This is the floor of a jaw housing that shifts 40.7 mm crosswise in a clean-room aiming head; 60 a year. From the centre of its top (x forward), two walls 12.7 mm thick stand at y = ±82.55, held by M6 screws from below at x = 0 and ±146. A 16 mm tilt rod stands at (-155.6, 0), pulls up with 1.2 kN and takes an M8 screw from below. M5 clamping screws act at (±143, ±96.5), and a drive block takes M6 at (±11.1, ±96.5) on either side. A jaw's keel, 86.4 mm wide and reaching back to x = -143, must sink 8.3 mm below the top. Underneath run 0.8 mm liners on a table 12.7 mm below the top, and an 8.02 mm wide key, 158 mm long at x = -173, which stands 4 mm above the table. Fixed bars leave 365.2 mm between them; a lip over the rear edge takes the lift.

Table and liners leave 11.9 mm of thickness. I mill the plate from 6061-T6, faced on both sides because it slides, and anodise it. It is 364.6 mm long, 0.3 mm clear of each bar, and 206.4 mm wide, so ledges outside the walls carry the clamp screws and drive block.

The keel's pocket is 108 mm wide and 8.3 mm deep, open to the front so the cutter runs out. It leaves a 3.6 mm floor. It stops at x = -145, so a thicker land 37 mm long remains under the rod, next to the lip that takes the rod's pull.

A 16.5 mm seat, 1.5 mm deep, locates the rod's foot. The key's groove is 8.05 mm wide for 0.03 mm of play, 3.7 mm deep to clear the key's top, and 199.7 mm long for the travel. Screw heads below are sunk, so nothing touches the table.

The model, in CadQuery:

```python
"""Slide plate."""

import cadquery as cq

PLATE = 12.7  # levelling plate, slide with its liners, walls and top
M5 = 5
M6 = 6
M8 = 8
M10 = 10
CLEAR = {M5: 5.5, M6: 6.6, M8: 9, M10: 10.5}
CBORE = {M5: 10, M6: 11, M8: 14}
CSK = {M6: 13.5, M8: 18}  # countersinks
TABLE_L, TABLE_W = 412.8, 285.8
BAR_W = 27
LIP = 3.2
LINER = 0.8
BAR_GAP = 0.3
GUIDE_X = -173
GUIDE_L = 158
GUIDE_W = 8
GUIDE_TIGHT, GUIDE_PLAY, GUIDE_GROOVE = 0.02, 0.03, 3.7  # in the levelling plate, and in the slide's groove
SLIDE_L, SLIDE_W, SLIDE_T = TABLE_L - 2 * (BAR_W - LIP + BAR_GAP), 206.4, PLATE - LINER
POCKET_W, POCKET_DEPTH, POCKET_X, POCKET_R = 108, 8.3, -145, 8
LEDGE_Y, LOCK_X, PAIR_X = 96.5, 143, 11.1  # lock screws, and holes for post and drive block on either hand
LOCK_CBORE = 9
POST_T = 17.5
POST_Y = (TABLE_W - POST_T) / 2
HOUSE_W = 177.8
WALL_Y, WALL_XS = (HOUSE_W - PLATE) / 2, (-146, 0, 146)
FOOT_SEAT = 6.5
PIVOT_X = 155.6
ROD_X = -PIVOT_X
ROD_SEAT_D = 16.5
ROD_SUNK = 1.5
SHIFT = 18.5


def both(x, y):
    """A pair of places either side of the middle plane."""
    return [(x, -y), (x, y)]


WALL_SCREWS = [p for x in WALL_XS for p in both(x, WALL_Y)]
LOCK_SCREWS = both(-LOCK_X, LEDGE_Y) + both(LOCK_X, LEDGE_Y)
DRIVE_HOLES = both(-PAIR_X, LEDGE_Y) + both(PAIR_X, LEDGE_Y)
SIDE_TRAVEL = POST_Y - POST_T / 2 - SLIDE_W / 2 + SHIFT
SLOT_L = SIDE_TRAVEL + 1

# room for the lower jaw's keel, open to the front
pocket = (
    cq.Workplane("XY", origin=(POCKET_X, 0, -POCKET_DEPTH))
    .box(SLIDE_L, POCKET_W, POCKET_DEPTH, centered=(False, True, False))
    .edges("|Z")
    .fillet(POCKET_R)
)

slide = (
    cq.Workplane("XY", origin=(0, 0, -SLIDE_T))
    .box(SLIDE_L, SLIDE_W, SLIDE_T, centered=(True, True, False))
    .cut(pocket)
    .faces(">Z")
    .workplane()
    .pushPoints(LOCK_SCREWS)
    .cboreHole(CLEAR[M5], LOCK_CBORE, M5)
    .pushPoints(DRIVE_HOLES)
    .hole(M6)
    .pushPoints([(ROD_X, 0)])
    .hole(ROD_SEAT_D, ROD_SUNK)
    .faces("<Z")
    .workplane()
    .pushPoints([(GUIDE_X, 0)])
    .slot2D(GUIDE_L + SLOT_L, GUIDE_W + GUIDE_TIGHT + GUIDE_PLAY, 90)
    .cutBlind(-GUIDE_GROOVE)
    .pushPoints([(ROD_X, 0)])
    .cskHole(CLEAR[M8], CSK[M8], 90)
    .pushPoints(WALL_SCREWS)
    .cboreHole(CLEAR[M6], CBORE[M6], FOOT_SEAT)
)

result = slide
```
